- Closes the slot where a propeller's stern tube enters a boat's 3 mm plastic hull, and holds the tube inside.
- Datum: middle of the slot, on the keel line. The slot is 96 mm long and 17 mm wide.
- The tube is 16 mm across. Its axis passes through the skin at the datum and rises forward at 8°, while the hull's bottom falls forward at about 6°.
- A seal housing, 24 mm across, begins on the tube 101 mm forward of the datum.
- Stringers stand 52 mm to each side.
- The propeller's thrust is taken elsewhere; the log sees vibration, knocks and water pressure.
- Always wet, hot in the sun and cold in winter.
- Annual number: 20.

The tube meets the skin at only about 14°, so the slot is long and the tube lies half in it. No stock fitting suits that, and the foot must follow a curved hull. Printed PA12 does both without a tool.

The foot is 171 x 44 mm and 4 mm thick. It overlaps the slot by 13.5 mm at the sides, 20 mm aft and 55 mm forward. From it rises a 26 mm boss round the tube, with a solid web down to the foot. The boss ends 89 mm forward of the datum, 12 mm short of the seal housing.

The bore is 16.4 mm, which leaves room for epoxy round the tube. Under the foot goes 1 mm of elastic polyurethane instead of hard glue, so that nylon and shell can move against each other in heat and cold. Two small round pads on the keel line keep that bed from being squeezed out.

The part in CadQuery (millimetres):

```python
"""Shaft log, in the boat's own frame: x forward from the stern, y to port, z up from the sheer, the seam between hull and deck. The brief's datum lies at (503, 0, -172)."""

import math
import cadquery as cq

WALL = 3
BOND = 0.1  # glue line
ELASTIC_BED = 1  # polyurethane between the shells and long nylon pieces, which move on them in heat and cold; small pads keep its thickness
RUN_OUT = 30
HULL_ROWS = [  # under water
    (0, -112, 218, 0.8, 0.82, 0.05), (300, -150, 216, 0.8, 0.84, 0.05), (600, -181, 214, 0.82, 0.85, 0.05), (900, -197, 212, 0.85, 0.86, 0.05),
    (1200, -200, 208, 0.85, 0.86, 0.05), (1510, -200, 197, 0.8, 0.84, 0.06), (1800, -198, 181, 0.66, 0.78, 0.1), (2050, -184, 151, 0.5, 0.7, 0.18),
    (2225, -157, 112, 0.42, 0.64, 0.25), (2323, -118, 85, 0.4, 0.62, 0.28), (2381, -65, 60, 0.4, 0.62, 0.3), (2416, -2, 36, 0.4, 0.62, 0.3), (2424, 16, 28, 0.4, 0.62, 0.3)]
PROP_X, PROP_Z, SHAFT_DOWN = 205, -212, 8
TUBE_D = 16
TUBE_FORE = 420
TUBE_HOLE = TUBE_D + 0.4  # leaves room for epoxy in the printed pieces
SKEG_BOSS_D = 26
SKEG_ROOT = 44
SLOT_X = 503
SLOT_LENGTH = 96
LOG_PADS = (445, 596)
BED_PAD_D = 12
SHAFT = cq.Plane(cq.Location((PROP_X, 0, PROP_Z), (0, 1, 0), 90 - SHAFT_DOWN))  # z along the shaft, x downward


def fair(rows, x):
    """The row at x, on smooth curves through all rows."""
    k = max(0, min(len(rows) - 2, sum(r[0] <= x for r in rows) - 1))

    def slope(i, j):
        a, b, c = rows[max(i - 1, 0)], rows[i], rows[min(i + 1, len(rows) - 1)]
        if a is b or b is c:
            return (c[j] - a[j]) / (c[0] - a[0])
        return ((b[j] - a[j]) * (c[0] - b[0]) / (b[0] - a[0]) + (c[j] - b[j]) * (b[0] - a[0]) / (c[0] - b[0])) / (c[0] - a[0])

    step = rows[k + 1][0] - rows[k][0]
    t = (x - rows[k][0]) / step
    return [(1 + 2 * t) * (1 - t) ** 2 * rows[k][j] + t * (1 - t) ** 2 * step * slope(k, j) + t * t * (3 - 2 * t) * rows[k + 1][j] + t * t * (t - 1) * step * slope(k + 1, j) for j in range(1, 6)]


def skin_point(rows, x, s, depth=0):
    """A point of the section at x, depth under the skin; s runs from 0 on the centre line to 1 past the sheer."""
    way = math.copysign(1, rows[0][1])

    def on(x, s):
        top, half, a, c, q = fair(rows, x)
        b1, b2, b3 = 3 * s * (1 - s) ** 2, 3 * s * s * (1 - s), s**3
        return cq.Vector(x, half * (a * b1 + c * b2 + b3), top - (top + way * RUN_OUT) * (q * b2 + b3))

    at = x
    for _ in range(6 if depth else 1):
        inward = (on(at + 0.1, s) - on(at - 0.1, s)).cross(on(at, s + 1e-4) - on(at, s - 1e-4)).normalized() * -way
        point = on(at, s) + inward * depth
        at += x - point.x
    return cq.Vector(x, point.y, point.z)


def skin_loft(rows, depth, stations):
    sections = []
    for x in stations:
        half = [skin_point(rows, x, k / 10, depth) for k in range(11)]
        points = [cq.Vector(x, -p.y, p.z) for p in half[:0:-1]] + half
        sections.append(cq.Wire.assembleEdges([cq.Edge.makeSpline(points, parameters=list(range(21))), cq.Edge.makeLine(points[-1], points[0])]))
    return cq.Solid.makeLoft(sections)


def hull_between(aft, fore, depth):
    """A short length of what lies within the hull, for the pieces that are bedded on it."""
    return skin_loft(HULL_ROWS, depth, [aft + (fore - aft) * k / 8 for k in range(9)])


def on_hull(x):
    """A place on the keel line; its z points outboard and its x forward."""
    along, across = (skin_point(HULL_ROWS, x + dx, ds) - skin_point(HULL_ROWS, x - dx, -ds) for dx, ds in ((1, 0), (0, 0.001)))
    return cq.Plane(skin_point(HULL_ROWS, x, 0), xDir=along, normal=across.cross(along))


aft, fore = SLOT_X - SLOT_LENGTH / 2 - 20, SLOT_X + SLOT_LENGTH / 2 + 55
boss = cq.Workplane(SHAFT).workplane(offset=240)
log = (
    cq.Workplane("XY", origin=((aft + fore) / 2, 0, -150))
    .slot2D(fore - aft, SKEG_ROOT)
    .extrude(-50)
    .cut(cq.Workplane(obj=hull_between(aft - 30, fore + 30, WALL + 5)))
    .union(boss.circle(SKEG_BOSS_D / 2).extrude(150))
    .union(boss.box(30, SKEG_BOSS_D, 150, centered=(False, True, False)))
    .intersect(cq.Workplane(obj=hull_between(aft - 40, fore + 40, WALL + ELASTIC_BED)))
)
for x in LOG_PADS:
    log = log.union(cq.Workplane(on_hull(x)).workplane(offset=-WALL - BOND).circle(BED_PAD_D / 2).extrude(-2 * ELASTIC_BED))
log = log.cut(cq.Workplane(SHAFT).circle(TUBE_HOLE / 2).extrude(TUBE_FORE))

result = log
```
